An assistant's binocular hangs on a microscope by a quick-release ring. This part is its fixed half, from the ring to the tilting hinge. The datum is the ring's axis and base: x across, z out of the ring.

- Ring: 9 mm high. It grips a cone 52 mm across at z 1, narrowing at 14° a side; a 4 mm pin at x −30 sets the angle and stands 2 mm out of the ring. The tube goes in 2.2 mm toward +x, and a screw pushes it back under the ring's lip.
- Two beams at x ±12. Lenses of 20 mm sit at z 11, entered from below.
- Hinge axis at y −31, z 47. The tilting half straddles 70 mm, 0.3 mm clear on each side, and its hinge shafts are 6 mm. A fabric bellows between the two halves closes the beams' way out.
- A fixed mirror, 46 × 28 × 2 mm, sends both beams to the hinge.
- A second mirror turns on a 6 mm axle, 12 mm from the hinge axis. A 4 mm pin on the tilting half drives it, also at 12 mm, and must stop after 54°. The pin sits 45° from that half's axis, toward +y; the axis tilts from 42° toward −y to 12° toward +y of the ring's.
- A separate 6 mm lid closes one side.
- Dustproof and light; 200 a year.

Mirrors, lenses and hinge all need their places from one body, so I mill it from 6061-T6 plate, open toward the lid. Pockets, mirror seat and lid threads are cut from that side. With the lid the width is 70 mm; the closed wall is 6 mm and leaves 58 mm inside for the 46 mm mirrors.

The beams rise to z 55.3, then fall at 15° to the hinge, 31 mm away. The pad for the fixed mirror is cut at the angle that this fold asks for, so the mirror is simply cemented down.

Round the hinge the body is a drum of 24.5 mm radius with a 3 mm wall and a window for the beams. An arc slot in the closed wall lets the driving pin through and ends the tilt at 54°, so no extra stop is needed. But the slot opens into the mirrors' room, and the tilting half's cheek covers it only at a distance of 0.3 mm, which would let dust in. So a ring of 0.4 mm self-adhesive flocked film, 34 mm outside and 14 mm inside, is stuck to the wall's outer face, with the slot cut out of it. It is 0.1 mm thicker than the gap, so the cheek, which is as wide round the hinge, wipes over it at every tilt and closes 2.5 mm on either side of the slot. It goes on after the mirror's axle is pressed in flush, since it covers the axle's end. The cone and both lens seats are cut last, from below. A spare pocket takes out weight.

The model, in build123d:

```python
"""Rear tube: the assistant's, drawn from the ring's datum. The bridge is its tilting half.

The lengths and frames down to OPTICS, save LEAD_IN, which chamfers the lens seats, belong to the microscope's stand; they only place the ring there, and cancel out of this part.
"""

import math
from functools import cache
from typing import NamedTuple
from build123d import *

AXLE_X, AXLE_Z = -190, 1140  # main pivot
UPRIGHT = 880
ARM = 1060
ARM_Y = 85  # plane of curved arm, rear link and counterweight
HEAD_DROP = 644  # from the tip pivot down to where the head's three axes meet
LEAN, LIFT, HEAD_TURN, INCLINE = 45.5, 10.5, -45, 4
MOULD_DRAFT = 0.6
LEAD_IN = 0.5  # chamfer on seats and shaft ends
WORLD = Location()
AXLE = Pos(AXLE_X, 0, AXLE_Z)
UP = AXLE * Rot(0, 90 - LEAN, 0)
ELBOW = Pos((UP * Pos(-UPRIGHT, ARM_Y, 0)).position)
BOOM = ELBOW * Rot(0, LIFT, 0)
TIP = Pos((BOOM * Pos(-ARM, 0, 0)).position)
CARRIER = TIP * Pos(0, 0, -HEAD_DROP) * Rot(0, 0, HEAD_TURN)
HEAD = CARRIER * Rot(INCLINE, 0, 0)
OPTICS = HEAD * Pos(24, -4, -24)  # the optics hang with their mass centre on the axes
CUT = Mode.SUBTRACT
FACING = {"+z": Rot(0, 0, 0), "-z": Rot(180, 0, 0), "+y": Rot(-90, 0, 0), "-y": Rot(90, 0, 0), "+x": Rot(0, 90, 0), "-x": Rot(0, -90, 0)}
PITCH = {3: 0.5, 4: 0.7, 5: 0.8, 6: 1, 8: 1.25, 10: 1.5, 12: 1.75, 16: 2}
TAPPING_PILOT = 2.3


def point(axis, level, spot=(0, 0)):
    """Sketches across x are (y, z), across y (x, z), across z (x, y)."""
    xyz = list(spot)
    xyz.insert("xyz".index(axis), level)
    return Vector(*xyz)


def facing(way, level=0, spot=(0, 0)):
    """A place whose z points that way."""
    return Pos(point(way[1], level, spot)) * FACING[way]


def taper(length, draft=MOULD_DRAFT):
    return length * math.tan(math.radians(draft))


def polar(radius, angle, centre=(0, 0)):
    return centre[0] + radius * math.cos(math.radians(angle)), centre[1] + radius * math.sin(math.radians(angle))


def corner(before, at, after, radius):
    """Start, middle and end of the arc that rounds a corner."""
    u, v = (before - at).normalized(), (after - at).normalized()
    half = math.radians(u.get_angle(v)) / 2
    reach = radius / math.tan(half)
    return at + u * reach, at + (u + v).normalized() * (radius / math.sin(half) - radius), at + v * reach


def closed(turns):
    """A sketch bounded by arcs (start, middle, end) and the straights between them."""
    with BuildSketch() as sketch:
        with BuildLine():
            for (start, middle, end), following in zip(turns, turns[1:] + turns[:1]):
                if (end - start).length > 1e-6:
                    ThreePointArc(start, middle, end)
                if (following[0] - end).length > 1e-6:
                    Line(end, following[0])
        make_face()
    return sketch.sketch


def contour(*corners):
    """A polygon of (a, b) or (a, b, corner radius)."""
    at = [Vector(*c[:2]) for c in corners]
    return closed([corner(at[k - 1], at[k], at[(k + 1) % len(at)], c[2]) if c[2:] and c[2] else (at[k],) * 3 for k, c in enumerate(corners)])


def belt(*wheels):
    """The outline of a belt laid anticlockwise round circles (a, b, radius); a negative radius is a hollow."""
    def heading(p, q):
        return math.degrees(math.atan2(q[1] - p[1], q[0] - p[0]) + math.asin((p[2] - q[2]) / math.dist(p[:2], q[:2])))
    turns = []
    for k, wheel in enumerate(wheels):
        come, go = heading(wheels[k - 1], wheel), heading(wheel, wheels[(k + 1) % len(wheels)])
        sweep = (go - come) % 360 - (360 if wheel[2] < 0 else 0)
        turns.append(tuple(Vector(*polar(wheel[2], come - 90 + sweep * f, wheel)) for f in (0, 0.5, 1)))
    return closed(turns)


def discs(diameter, *spots):
    with BuildSketch() as sketch:
        with Locations(*(spots or [(0, 0)])):
            Circle(diameter / 2)
    return sketch.sketch


def slot(width, start, end):
    return belt((*start, width / 2), (*end, width / 2))


def arc_slot(radius, first, last, pin, width):
    """An arc slot in which a pin of that diameter runs from the first angle to the last."""
    play = math.degrees((width - pin) / 2 / radius)
    with BuildSketch() as sketch:
        with BuildLine(mode=Mode.PRIVATE) as path:
            CenterArc((0, 0), radius, first + play, last - first - 2 * play)
        SlotArc(path.wire(), width)
    return sketch.sketch


def extrusion(axis, start, end, sketch, draft=0, edge=0):
    """A sketch extruded along an axis; it narrows by the draft toward the end, whose edge may be rounded."""
    plane = {"x": Plane.YZ, "y": Plane.XZ, "z": Plane.XY}[axis].shift_origin((0, 0, 0))
    way = point(axis, 1 if end > start else -1)
    faces = [Pos(point(axis, start)) * (plane * face) for face in sketch.faces()]
    with BuildPart() as piece:
        for face in faces:
            extrude(face if face.normal_at().dot(way) > 0 else Face(face.wrapped.Reversed()), abs(end - start), dir=way, taper=draft)
        if edge:
            fillet([e for face in piece.faces().group_by(Axis((0, 0, 0), way))[-1] for e in face.outer_wire().edges()], edge)
    return piece.part


def prism(axis, start, end, sketch, mode=Mode.ADD, draft=0, edge=0):
    add(extrusion(axis, start, end, sketch, draft, edge), mode=mode)


def rod(axis, diameter, start, end, *spots, mode=Mode.ADD):
    prism(axis, start, end, discs(diameter, *spots), mode)


def bore(axis, diameter, start, end, *spots):
    rod(axis, diameter, start, end, *spots, mode=CUT)


def revolution(*profile):
    """A solid turned about z from (diameter, z) or (diameter, z, corner radius)."""
    with BuildPart() as piece:
        revolve(Plane.XZ * contour(*[(p[0] / 2, *p[1:]) for p in profile]), Axis.Z)
    return piece.part


def seat(place, diameter, depth, through=0, beyond=0):
    """A bore with a lead-in, down from a place; a smaller hole may go on beyond its shoulder."""
    rest = [(through, -depth), (through, -depth - beyond), (0, -depth - beyond)] if through else [(0, -depth)]
    add(place * revolution((0, 0), (diameter + 2 * LEAD_IN, 0), (diameter, -LEAD_IN), (diameter, -depth), *rest), mode=CUT)


class Screws(NamedTuple):
    """One set of screws: thread, length, what they pass before the thread bites, and where their heads bear."""
    size: float
    length: float
    grip: float
    places: list
    head: str = "cap"

    def within(self, *frames):
        return self._replace(places=[frame * place for frame in frames for place in self.places])


def screws(size, length, grip, frame, way, level, spots, head="cap"):
    return Screws(size, length, grip, [frame * facing(way, level, spot) for spot in spots], head)


def holes(fixing, frame, *profile):
    cutter = revolution((0, profile[0][1]), *profile, (0, profile[-1][1]))
    add([frame.inverse() * place * cutter for place in fixing.places], mode=CUT)


def tap(fixing, frame=WORLD, through=0, over=1):
    """Tapped holes, or pilot holes for tapping screws; through is the thickness that the tap goes right through."""
    d, top = fixing.size, over - fixing.grip
    if fixing.head == "tapping":
        holes(fixing, frame, (TAPPING_PILOT, top), (TAPPING_PILOT, -fixing.length - 1))
    elif through:
        holes(fixing, frame, (d, top), (d, -fixing.grip - through - 1))
    else:
        end, core = -fixing.length - math.ceil(1.5 * PITCH[d]), round(d - PITCH[d], 2)
        holes(fixing, frame, (d, top), (d, end), (core, end), (core, end - math.ceil(2 * PITCH[d])))


def tight(dowel_diameter):
    """The reamed hole that an m6 dowel is pressed into."""
    return round(dowel_diameter - (0.02 if dowel_diameter < 12 else 0.04), 2)


OPTIC = (46, -28)  # the viewing axis
STEREO = [(OPTIC[0] + s * 12, OPTIC[1]) for s in (-1, 1)]
RING_SLOPES = (62, 52)  # front and rear, from the vertical
REAR_RING = OPTICS * Pos(OPTIC[0], 60, 110) * Rot(0, 0, 180) * Rot(RING_SLOPES[1], 0, 0)
RING_HEIGHT = 9
DOVETAIL_D, DOVETAIL_Z, DOVETAIL_SLOPE, DOVETAIL_SHIFT, RING_PIN = 52, 1, 14, 2.2, (-30, 0)
HINGE_Y, TILT_SWING, DRUM_R, DRUM_WALL, DRUM_WINDOW, POCKET_R = -31, 27, 24.5, 3, (32, 142), 6.5
TUBE_HALF, TUBE_SIDE, TUBE_LENS_Z, BEAM_HOLE = 35, 6, 11, 17
MIRROR_T = 2
FIXED_MIRROR = 28
MIRROR_CRANK = 12
MIRROR_AXLE = 6
MIRROR_PIN = 4
TORQUE_SHAFT = 6


class Binocular(NamedTuple):
    """A tube, in its ring's frame; tilts count upward from the ring's axis."""
    ring: Location
    hinge_z: float
    slant: float  # the middle of the tilt, and the rise of the beam from the fixed mirror to the hinge
    tilt: float
    corners: tuple  # of the side view, as (y, z, radius)
    hollow: tuple  # a pocket that lightens it
    screw_spots: tuple

    @property
    def hinge(self):
        return HINGE_Y, self.hinge_z

    @property
    def axle(self):
        """The hinge mirror's; it lies on the circle that the driving pin runs on, which halves the angle."""
        return polar(MIRROR_CRANK, 225 - self.slant, self.hinge)

    @property
    def throat(self):
        """The hollow between drum and body, into which the bridge's edge dips."""
        return polar(DRUM_R + POCKET_R + 0.2, 44 - self.slant, self.hinge)

    @property
    def fold(self):
        return Pos(0, 0, self.hinge_z + HINGE_Y * math.tan(math.radians(self.slant))) * Rot(135 - self.slant / 2, 0, 0)

    @property
    def bridge(self):
        return self.ring * Pos(0, *self.hinge) * Rot(-self.tilt, 0, 0)

    @property
    def carrier(self):
        return self.ring * Pos(0, *self.axle) * Rot(-45 - (self.slant + self.tilt) / 2, 0, 0)

    @property
    def lid_screws(self):
        return screws(3, 12, TUBE_SIDE, self.ring, "+x", TUBE_HALF, self.screw_spots, "sunk")

    @property
    def limits(self):
        return self.slant - TILT_SWING - self.tilt, self.slant + TILT_SWING - self.tilt


REAR_TUBE = Binocular(REAR_RING, 47, -15, -37, ((-30, 15, 6), (39, 15, 6), (14, 60, 6), (-1, 74, 6)), ((24, 19.5), (21.5, 34)), ((-28, 15), (38, 15), (0, 72)))


def dovetail(start, play=0):
    """The cone of a tube's foot, from a height in its ring up to the ring's face."""
    across = lambda z: DOVETAIL_D + play - 2 * taper(z - DOVETAIL_Z, DOVETAIL_SLOPE)
    return revolution((0, start), (across(start), start), (across(RING_HEIGHT), RING_HEIGHT), (0, RING_HEIGHT))


def tube_outline(kind):
    return belt((*kind.hinge, DRUM_R), *kind.corners, (*kind.throat, -POCKET_R))


def tube_room(kind):
    """The beams' way, with the face that the fixed mirror is cemented to, and the window in the drum."""
    spot = lambda along, before: tuple((kind.fold * Pos(0, along, before)).position)[1:]
    behind = contour(*[spot(along, before) for along, before in ((-60, -MIRROR_T), (60, -MIRROR_T), (60, -40), (-60, -40))])
    first, last = (angle - kind.slant for angle in DRUM_WINDOW)
    window = contour(kind.hinge, *[polar(DRUM_R + 6, angle, kind.hinge) for angle in (first, 50 - kind.slant, 90 - kind.slant, last)])
    way = belt((*kind.hinge, DRUM_R - DRUM_WALL), (0, 23, 10), (*spot(0, 0), 12)) - behind
    return way + window + discs(2 * POCKET_R, spot(2.5 - FIXED_MIRROR / 2, -1))


def binocular(kind):
    """The fixed half of a tube, open toward its lid. The arc slot in its wall ends the tilt; a ring of flocked film, stuck on outside, keeps dust out of it."""
    floor, face = TUBE_SIDE - TUBE_HALF, TUBE_HALF - TUBE_SIDE
    with BuildPart() as piece:
        prism("x", -TUBE_HALF, face, tube_outline(kind))
        add(dovetail(DOVETAIL_Z))
        prism("x", floor, face, tube_room(kind), CUT)
        prism("x", floor, face, belt(*[(*spot, POCKET_R) for spot in kind.hollow]), CUT)
        prism("x", -TUBE_HALF, floor, Pos(kind.hinge) * arc_slot(MIRROR_CRANK, 45 - kind.slant - TILT_SWING, 45 - kind.slant + TILT_SWING, MIRROR_PIN, MIRROR_PIN + 1), CUT)
        bore("x", tight(MIRROR_AXLE), -TUBE_HALF, floor, kind.axle)
        bore("x", TORQUE_SHAFT, -TUBE_HALF, floor, kind.hinge)
        for x, _ in STEREO:
            seat(facing("-z", DOVETAIL_Z, (x - OPTIC[0], 0)), 20, TUBE_LENS_Z - DOVETAIL_Z, BEAM_HOLE, 8)
        prism("z", RING_HEIGHT, RING_HEIGHT + 2.5, slot(4.1, RING_PIN, (RING_PIN[0] - DOVETAIL_SHIFT - 0.2, 0)), CUT)
        tap(kind.lid_screws, kind.ring)
    return piece.part


@cache
def make_rear_tube():
    return binocular(REAR_TUBE)


result = make_rear_tube()
```
